This is the moving deck of a robot's lift. It carries 10 kN, 20 kN at peak, on four screws. Datum: centre of the disc's underside, z up, mm.

- Screw axes (±76.16, ±58.44): two 42 mm bearing cups each, thrust faces at z -11 and -8, outer ends at -23 and +4; a 45 × 4 seal above, flush at 12. A stop ring's 41.9 spigot enters from z -31, held by a radial M4 screw at -27.
- Slewing ring on z 12: six M6 on 78; dowels 6 and 4 at (-39, 0) and (39, 0), the 4 with an 8 × 2 collar sunk under the ring; teeth 160 across, top at 36.
- Screw gears and pinion, 40 across.
- Pinion axis (0, 96): bearing 47 × 9 from z 3.5; reducer pilot 50 × 3 and four M5 on 70 below.
- Customer's top on z 41: six M8 on 248. A sheet cover over the gears stays below it.
- Underneath: M8 rod at (96, 12.5); M3 at (53, -27) and (53, 1).

Fit a 330 circle. Indoor dust. 300 a year.

All the fitted bores must line up, and 300 a year doesn't repay casting tools for a part that needs the same machining. So it is milled from 6061-T6 and anodised.

The disc is 300 mm across and 41 mm thick, which takes the 248 mm bolt circle. Its floor is 12 mm thick under the ring. Four bosses, 66 mm across and 31 mm long, hold the bearings.

In each boss a 3 mm step with a 36 mm bore separates the cups and carries the load. Shear is 2500 / (π × 42 × 3) = 6.3 MPa, or 50 MPa if one screw took all 20 kN.

The gear pocket has a radius of 88 mm, with 28 mm lobes round the small gears, so every tooth tip clears the wall by 8 mm. A 5 mm recess round it keeps the cover and its screw heads below the deck face. Three 5.5 mm holes drain the pocket, since dust and liquid can get past the cover.

CAD program (build123d, mm):

```python
"""Housing. z = 0 is the underside of the disc."""

from math import cos, radians, sin, tan
from build123d import *

MODULE = 2
RING_TEETH, GEAR_TEETH = 78, 18
STATION_R = MODULE * (RING_TEETH + GEAR_TEETH) / 2
STATION_ANGLE = 37.5  # a multiple of 360 / (78 + 18), so that all gears mesh in the same attitude
SCREW_X, SCREW_Y = STATION_R * cos(radians(STATION_ANGLE)), STATION_R * sin(radians(STATION_ANGLE))
STATIONS = [(-SCREW_X, -SCREW_Y), (SCREW_X, -SCREW_Y), (SCREW_X, SCREW_Y), (-SCREW_X, SCREW_Y)]
PINION_AT = (0, STATION_R)
PITCH = {2.5: 0.45, 3: 0.5, 4: 0.7, 5: 0.8, 6: 1, 8: 1.25}
TAP_DRILL = {3: 2.5, 4: 3.3, 5: 4.2, 6: 5, 8: 6.8}
CLEARANCE = {3: 3.4, 4: 4.5, 5: 5.5, 6: 6.6, 8: 9}
DRILL_POINT = 140
EDGE, LEAD_IN = 0.5, 1  # chamfers on edges and at the mouths of seats
HOUSING_Z = 183  # height of its underside in the whole lift; all names in _Z are such heights, and the part is drawn from their differences
HOUSING_D, HOUSING_H, CENTRE_BORE, FLOOR_T = 300, 41, 60, 12
BOSS_D, BOSS_H = 66, 31
RECESS_DEPTH, SIDE_R, END_R, LOBE_R, PINION_LOBE_R, CUSP_R = 5, 100, 106, 39, 34, 6
POCKET_R, POCKET_LOBE_R = 88, 28  # gear pocket under the cover
DRAIN_D, DRAIN_R, DRAIN_ANGLES = 5.5, 82, (120, 180, 240)  # through its floor, on the side away from the electrics
DECK_PCD, DECK_THREAD, DECK_TAP_DEPTH = 248, 8, 16
COVER_SCREW, COVER_TAP_DEPTH, COVER_SCREW_X, COVER_SCREW_Y = 4, 10, 42, 91.5
COVER_SCREWS = [(x, y) for y in (-COVER_SCREW_Y, COVER_SCREW_Y) for x in (-COVER_SCREW_X, COVER_SCREW_X)]
BOSS_Z = HOUSING_Z - BOSS_H
SEAT_D = 42
BEARING_W = 15
CUP_PRESS = 0.02
BORE_D = SEAT_D - CUP_PRESS
STEP_D = 36
STEP_T = 3
TOP_SEAL_D, TOP_SEAL_W = 45, 4  # 35 x 45 x 4, flush with the pocket's floor
SHOULDER_Z = BOSS_Z + 5
STEP_Z = SHOULDER_Z + BEARING_W
SET_SCREW = 4
SET_SCREW_AT = 4
SET_ANGLES = (135, 45, 45, 135)  # at each station, the way out to a free driver
PINION_SEAT_D = 47
PILOT_GAP = 0.5
INNER_PCD = 78
RING_SCREW = 6
DOWELS = {6: (-INNER_PCD / 2, 0), 4: (INNER_PCD / 2, 0)}  # unequal, so that the ring goes on one way only
DOWEL_PRESS = 0.02
PIN_SEAT_DEPTH = 2.2
DOWEL_MOUTHS = {6: 0, 4: PIN_SEAT_DEPTH}  # how far under the pocket's floor each reamed hole begins
PILOT_D = 50
PILOT_H = 3
FRAME_PCD = 70
FRAME_SCREW = 5
FRAME_CBORE_D, FRAME_SEAT = 10, 6.5
PINION_Z = HOUSING_Z + PILOT_H + PILOT_GAP
SENSOR_Y = 12.5  # the line on which rod and sensors stand
ROD_AT = (96, SENSOR_Y)
ROD_THREAD = 8
ROD_TAP_DEPTH = 16
CLIP_AT = (53, -13)
CLIP_SPAN = 28
CLIP_SCREW = 3
CLIP_TAP_DEPTH = 7
CLIP_SCREWS = [(CLIP_AT[0], CLIP_AT[1] + side * CLIP_SPAN / 2) for side in (-1, 1)]


def polar(r, angle):
    return r * cos(radians(angle)), r * sin(radians(angle))


def bolt_circle(pcd, count, start=0, at=(0, 0)):
    return [(at[0] + x, at[1] + y) for x, y in (polar(pcd / 2, start + k * 360 / count) for k in range(count))]


def half_section(*points, plane=Plane.XZ):
    """The section of a round piece, as (radius, height) points."""
    with BuildSketch(plane) as section:
        Polygon(*points, align=None)
    return section.sketch


def drilled_depth(d, tap_depth):
    """A blind hole is drilled three pitches deeper than its thread."""
    return tap_depth + 3 * PITCH[d]


def point_height(d):
    return d / 2 / tan(radians(DRILL_POINT / 2))


def blind_thread(d, tap_depth):
    """The room of a blind tapped hole, from z = 0 down."""
    core, depth = TAP_DRILL[d] / 2, drilled_depth(d, tap_depth)
    with BuildPart() as hole:
        revolve(half_section((0, 0), (d / 2, 0), (d / 2, -tap_depth), (core, -tap_depth), (core, -depth), (0, -depth - point_height(2 * core))), Axis.Z)
    return hole.part


def cusps(sketch):
    """The corners of a lobed outline, where a lobe meets the central arc."""
    return [v for v in sketch.vertices() if len({round(e.radius, 2) for e in sketch.edges() if v.distance_to(e) < 1e-4}) == 2]


def recess_outline(inset=0):
    """The cover's recess: a lobe over each screw and a smaller one over the pinion."""
    with BuildSketch() as outline:
        Circle(END_R - inset)
        Rectangle(2 * SCREW_X, HOUSING_D, mode=Mode.INTERSECT)
        Circle(SIDE_R - inset)
        with Locations(*STATIONS):
            Circle(LOBE_R - inset)
        with Locations(PINION_AT):
            Circle(PINION_LOBE_R - inset)
        fillet(cusps(outline.sketch), CUSP_R + inset)
    return outline.sketch


def pocket_outline():
    with BuildSketch() as outline:
        Circle(POCKET_R)
        with Locations(*STATIONS, PINION_AT):
            Circle(POCKET_LOBE_R)
        fillet(cusps(outline.sketch), CUSP_R)
    return outline.sketch


def radial(at, angle, r, z):
    """A place r from an upright axis, with its z pointing away from that axis."""
    return Location((*at, z), (0, 0, angle)) * Location((r, 0, 0), (0, 90, 0))


DECK_HOLES = bolt_circle(DECK_PCD, 6)
DRAINS = [polar(DRAIN_R, angle) for angle in DRAIN_ANGLES]
RING_SCREWS = bolt_circle(INNER_PCD, 6, 30)
REDUCER_SCREWS = bolt_circle(FRAME_PCD, 4, 45, PINION_AT)
UP = (Align.CENTER, Align.CENTER, Align.MIN)
DOWN = (Align.CENTER, Align.CENTER, Align.MAX)

step, ledge = STEP_Z - HOUSING_Z, HOUSING_H - RECESS_DEPTH
with BuildPart() as housing:
    Cylinder(HOUSING_D / 2, HOUSING_H, align=UP)
    chamfer(housing.edges().filter_by(GeomType.CIRCLE), EDGE)
    with Locations(*STATIONS):
        Cylinder(BOSS_D / 2, BOSS_H, align=DOWN)
    chamfer(housing.edges().group_by(Axis.Z)[0], EDGE)
    # recess for the cover, and the gear pocket inside its ledge
    extrude(Plane.XY.offset(ledge) * recess_outline(), RECESS_DEPTH, dir=(0, 0, 1), mode=Mode.SUBTRACT)
    extrude(Plane.XY.offset(FLOOR_T) * pocket_outline(), HOUSING_H, dir=(0, 0, 1), mode=Mode.SUBTRACT)
    # seats of the bearing cups either side of the step that carries the load, the upper seal's seat, and the stop ring's set screw
    for at, angle in zip(STATIONS, SET_ANGLES):
        with Locations((*at, FLOOR_T)):
            CounterBoreHole(STEP_D / 2, BORE_D / 2, FLOOR_T - step - STEP_T, BOSS_H + FLOOR_T)
            Hole(TOP_SEAL_D / 2, TOP_SEAL_W)
        with Locations((*at, -BOSS_H)):
            Cylinder(BORE_D / 2, BOSS_H + step, align=UP, mode=Mode.SUBTRACT)
        with Locations(radial(at, angle, BOSS_D / 2, SET_SCREW_AT - BOSS_H)):
            Hole(SET_SCREW / 2, (BOSS_D - STEP_D) / 2)
    # centre bore; the seats of the pinion's bearing and the reducer's 50 mm pilot, and the drains
    Hole(CENTRE_BORE / 2)
    with Locations(PINION_AT):
        Hole(PINION_SEAT_D / 2)
        Cylinder(PILOT_D / 2, PINION_Z - HOUSING_Z, align=UP, mode=Mode.SUBTRACT)
    with Locations(*DRAINS):
        Hole(DRAIN_D / 2)
    for size, mouths in ((LEAD_IN, ((BORE_D, -BOSS_H), (PILOT_D, 0), (CENTRE_BORE, 0), (CENTRE_BORE, FLOOR_T))),
                         (EDGE, ((TOP_SEAL_D, FLOOR_T), (BORE_D, FLOOR_T - TOP_SEAL_W), (PINION_SEAT_D, PINION_Z - HOUSING_Z)))):
        chamfer(housing.edges().filter_by(GeomType.CIRCLE).filter_by(lambda e: (round(2 * e.radius, 2), round(e.center().Z, 2)) in mouths), size)
    # the reducer's screws; the outer two counterbores notch the small lobe
    with Locations(*[(x, y, HOUSING_H) for x, y in REDUCER_SCREWS]):
        CounterBoreHole(CLEARANCE[FRAME_SCREW] / 2, FRAME_CBORE_D / 2, HOUSING_H - FRAME_SEAT, HOUSING_H)
    with Locations(*RING_SCREWS):
        Hole(RING_SCREW / 2)
    with Locations((*DOWELS[4], FLOOR_T)):
        Hole(FRAME_CBORE_D / 2, PIN_SEAT_DEPTH)
    for d, at in DOWELS.items():
        with Locations((*at, FLOOR_T - DOWEL_MOUTHS[d])):
            CounterSinkHole((d - DOWEL_PRESS) / 2, d / 2 + EDGE, FLOOR_T, 90)
    for d, places, depth in ((ROD_THREAD, [ROD_AT], ROD_TAP_DEPTH), (CLIP_SCREW, CLIP_SCREWS, CLIP_TAP_DEPTH)):  # flag rod and lead clip
        with Locations(*places):
            add(blind_thread(d, depth), rotation=(180, 0, 0), mode=Mode.SUBTRACT)
    with Locations(*[(x, y, HOUSING_H) for x, y in DECK_HOLES]):
        add(blind_thread(DECK_THREAD, DECK_TAP_DEPTH), mode=Mode.SUBTRACT)
    with Locations(*[(x, y, ledge) for x, y in COVER_SCREWS]):
        add(blind_thread(COVER_SCREW, COVER_TAP_DEPTH), mode=Mode.SUBTRACT)

result = housing.part
```
